When power fails, a sprung pin stops a robot joint's motor by catching this part on its shaft. Heights are from the rear bearing's face.

- It sits on a slip ring, 31 mm outside, that lets go at 5.4 N m ± 10 %.
- Room along the shaft: 8.5 mm. The motor's cover reaches up to 2 mm, with a 39 mm bore round the shaft.
- The pin is 4 mm thick and moves radially at 6.5 mm height. Its tip goes from 27.5 to 24.5 mm from the axis.
- Pin and plunger weigh 3 g; the spring pushes with 1.5 N.
- The shaft turns at up to 12,000° per second. The pin must make its whole stroke in one gap, and must not be pushed out again.
- 50 a year.

The pin's speed sets the number of teeth. With 1.5 N on 3 g it needs about 3.5 ms for 3 mm. Four spokes, each 4 mm wide, leave a free angle of 71°, which takes 5.9 ms to pass. Six spokes would leave only 3.4 ms.

The star is 54 mm across and 3 mm thick, centred on the pin. Gaps go down to 22.5 mm radius, 2 mm beyond the pin's tip. The spokes' flanks are straight and parallel. Where one meets the pin, it leans 9° to the pin's path, so the blow pushes the pin outward with 0.16 of its force, about 37 N, far more than the spring's 1.5 N. Friction holds the pin: steel on steel, even oiled, gives 0.1 at the flank and at least 0.1 more in the pin's guide, 0.2 in all.

At 5.9 N m a spoke takes about 230 N, and bends with 94 MPa at its root. Repeated impact on the edges asks for hardened 42CrMo4. Fillets of 2.1 mm relieve the roots.

A 35 mm hub lengthens the bore to 7.5 mm for the slip ring, and dips into the cover's bore with 2 mm to spare. The piece is turned, its gaps are milled, and the bore is ground after hardening for an even slip.

CAD program (build123d, mm):

```python
"""Large brake star. Four thin spokes. At full speed a gap takes 5.9 ms to pass, and the pin needs 3.5 ms for its whole stroke.
The spokes' flanks are straight, and lean 9 degrees to the pin where they meet it; friction keeps it in. The rear bearing's face lies at z = 131."""

import math
from types import SimpleNamespace as Sizes
from build123d import *

SLIDE = 0.03
SHAFT_PRESS = 0.05
LEAD = 0.5
LARGE_SOCKET = Sizes(name="Large", outer=142, bore=128, depth=18, band=17, rim=9, row=9, key=(4, 10), screw=6, length=16, count=16)
MEDIUM_SOCKET = Sizes(name="Medium", outer=108, bore=96, depth=15, band=14, rim=8, row=7.5, key=(4, 10), screw=5, length=12, count=16)
SMALL_SOCKET = Sizes(name="Small", outer=84, bore=74, depth=10, band=9, rim=6, row=5, key=(3, 8), screw=3, length=10, count=16)
HEAVY_WIRE, LIGHT_WIRE = 2.6, 1.6  # PTFE wire of 2.5 and 0.75 mm2, for 32 and 12 A
ARM_BUS, WRIST_BUS = Sizes(plug="Power plug", wire=HEAVY_WIRE, data=3.4), Sizes(plug="Wrist power plug", wire=LIGHT_WIRE, data=2.8)
LARGE = Sizes(name="Large", socket=LARGE_SOCKET, d=148, wall=5, axis=85, top=185, branch=95, blend=8, rim=(140, 30), cap=(156, 19), cap_r=8, cap_boss=12,
              size=32, out=(92, 6), gear=80, race=112, tilt=450, flange=(138, 34, 48), spline=(100, 60), seal=(120, 140, 12),
              pcd=125, bolts=(6, 35, 8), out_bolts=(8, 20, 72), dowel=(6, 14), web=(54, 68), carrier=(112, 63, 128), shield=5,
              bearing=("6806", 30, 42, 7), stator=(100, 60, 75, 121), flat=1, tube=(20, 1), steady=("6704", 20, 27, 4), hub=32, ring=44,
              star=(54, 3), spoke=4, slip=5.4, shock=841, solenoid=(26, 16, 13), plunger=15, stroke=3, standoff=16,
              buses=(ARM_BUS, ARM_BUS), sockets=(34, 38, 12), notch=16, plug="Large motor plug", wire=HEAVY_WIRE, lead_slot=(26, 11),
              watts=750, amps=17, torque=(281, 433), grams=(1000, 560, 940, 190, 250, 1250, 330))
MEDIUM = Sizes(name="Medium", socket=MEDIUM_SOCKET, d=120, wall=5, axis=64, top=152, branch=76, blend=4, rim=(113, 22), cap=(123, 16), cap_r=10, cap_boss=11,
               size=25, out=(60, 5), gear=60, race=85, tilt=156, flange=(107, 28, 39), spline=(76, 49), seal=(90, 110, 10),
               pcd=96, bolts=(5, 25, 8), out_bolts=(8, 16, 44), dowel=(4, 12), web=(44, 56), carrier=(86, 52, 99), shield=5,
               bearing=("6805", 25, 37, 7), stator=(74, 46, 63, 93), flat=1, tube=(17, 1), steady=("6703", 17, 23, 4), hub=27, ring=38,
               star=(44, 3), spoke=4, slip=2.6, shock=369, solenoid=(18, 15, 13), plunger=9, stroke=3, standoff=16,
               buses=(ARM_BUS, WRIST_BUS), sockets=(24, 30, 12), notch=16, plug="Motor plug", wire=HEAVY_WIRE, lead_slot=(16, 8),
               watts=550, amps=13, torque=(140, 204), grams=(490, 280, 285, 90, 120, 520, 140))
SMALL = Sizes(name="Small", socket=SMALL_SOCKET, d=90, wall=4, axis=49, top=119, branch=56, blend=2.5, rim=(88, 15), cap=(94, 12), cap_r=9, cap_boss=7,
              size=17, out=(44, 4), gear=44, race=63, tilt=64, flange=(79, 21, 29), spline=(54, 36), seal=(68, 82, 7),
              pcd=71, bolts=(3, 20, 6), out_bolts=(5, 12, 33), dowel=(3, 10), web=(33, 42), carrier=(62, 38, 71), shield=4,
              bearing=("6803", 17, 26, 5), stator=(50, 30, 47, 66), flat=0.6, tube=(12, 1), steady=("6701", 12, 18, 4), hub=21, ring=28,
              star=(31, 2), spoke=3, slip=0.8, shock=143, solenoid=(13, 13, 11), plunger=7, stroke=2, standoff=15,
              buses=(WRIST_BUS, WRIST_BUS), sockets=(17, 22, 10), notch=12, plug="Motor plug", wire=LIGHT_WIRE, lead_slot=(16, 7),
              watts=150, amps=4, torque=(38, 70), grams=(230, 125, 95, 40, 50, 170, 45))
LIP = 2
BOARD_T = 1.6
RING_T = 3
RING_HUB = 5
RING_AIR = 2.5
SPOKE_ANGLE = 45
SLEEVE_WALL = 2
SLEEVE_LEAD = 2
SOLENOID_ANGLE = 120
HUB_LIP = 1
HUB_AIR = 1.5
SLIP_RING_T = 1
for j in (LARGE, MEDIUM, SMALL):
    j.bore, j.shaft, j.race_w = j.d - 2 * j.wall, j.bearing[1], j.bearing[3]
    j.front_race, j.shield_top = j.carrier[1] + LIP, j.carrier[2] + j.shield
    j.rear_race = j.shield_top - LIP - j.race_w
    j.board, j.standoff_r, j.lead_r = j.shield_top + j.standoff, (j.carrier[0] + j.stator[0]) / 4, (j.stator[0] + j.stator[1]) / 4
    j.steady_z, j.tube_end = j.board - HUB_AIR - j.steady[3], j.board + BOARD_T + RING_AIR + RING_T + RING_HUB
    j.shaft_nose, j.shaft_end, j.ring_z = j.flange[2] - 4, j.steady_z - HUB_LIP, j.board - RING_AIR - RING_T
    j.star_z, j.post = j.shield_top + 3, j.top - j.cap_boss - j.web[1]
    j.cable_r, j.board_d, j.notch_r = (j.carrier[0] + j.bore) / 4, j.bore - 6, j.bore / 2 - 6
    j.seat, j.tube_bore, j.roller = j.flange[0] + 0.2, j.tube[0] - 2 * j.tube[1], round((j.race - j.out[0]) / 8)
    j.hub_z, j.journal, j.wave_seat = j.rear_race + j.race_w + 0.5, j.shaft - 1 + SHAFT_PRESS, j.shaft - 1 - SLIDE
    j.cup, j.parting, j.seal_floor = j.flange[1] - 7, (j.flange[1] + j.flange[2]) / 2, LEAD + j.seal[2]
    j.pin_z, j.sleeve_bore, j.sleeve_end = j.star_z - j.shield_top + j.star[1] / 2, j.seal[0] - 2 * SLEEVE_WALL, j.seal_floor + SLEEVE_LEAD
    j.sunk = j.solenoid[2] / 2 - j.pin_z
CUT = Mode.SUBTRACT


def broken(points):
    """Corners (r, z), with a chamfer where a third number gives its size."""
    out = []
    for before, p, after in zip(points[-1:] + points[:-1], points, points[1:] + points[:1]):
        ends = [(Vector(*q[:2]) - Vector(*p[:2])).normalized() * p[2] + Vector(*p[:2]) for q in (before, after)] if len(p) > 2 else [Vector(*p)]
        out += [(v.X, v.Y) for v in ends]
    return out


def half_section(*points):
    """The sketch that a turned piece is revolved from: corners as (diameter, z, chamfer)."""
    with BuildSketch(Plane.XZ) as sketch:
        Polygon(*broken([(p[0] / 2, *p[1:]) for p in points]), align=None)
    return sketch.sketch


def star_bore(j):
    return j.shaft - 1 + 2 * SLIP_RING_T


j = LARGE

hub, top, root = j.shaft + 5, j.star_z + j.star[1], j.star[0] / 2 - j.stroke - 1.5
with BuildPart() as star:
    revolve(half_section((star_bore(j), j.hub_z, 0.3), (hub, j.hub_z, 0.3), (hub, j.star_z), (j.star[0], j.star_z), (j.star[0], top), (star_bore(j), top)), Axis.Z)
    with BuildSketch(Plane.XY.offset(j.star_z).rotated((0, 0, SOLENOID_ANGLE + SPOKE_ANGLE))) as gaps:
        Circle(j.star[0])
        Circle(root, mode=CUT)
        with PolarLocations(0, 2, angular_range=180):
            Rectangle(3 * j.star[0], j.spoke, mode=CUT)
        fillet([v for v in gaps.vertices() if math.hypot(v.X, v.Y) < j.star[0] / 2], 2.1)
    extrude(amount=j.star[1], mode=CUT)

result = star.part
```
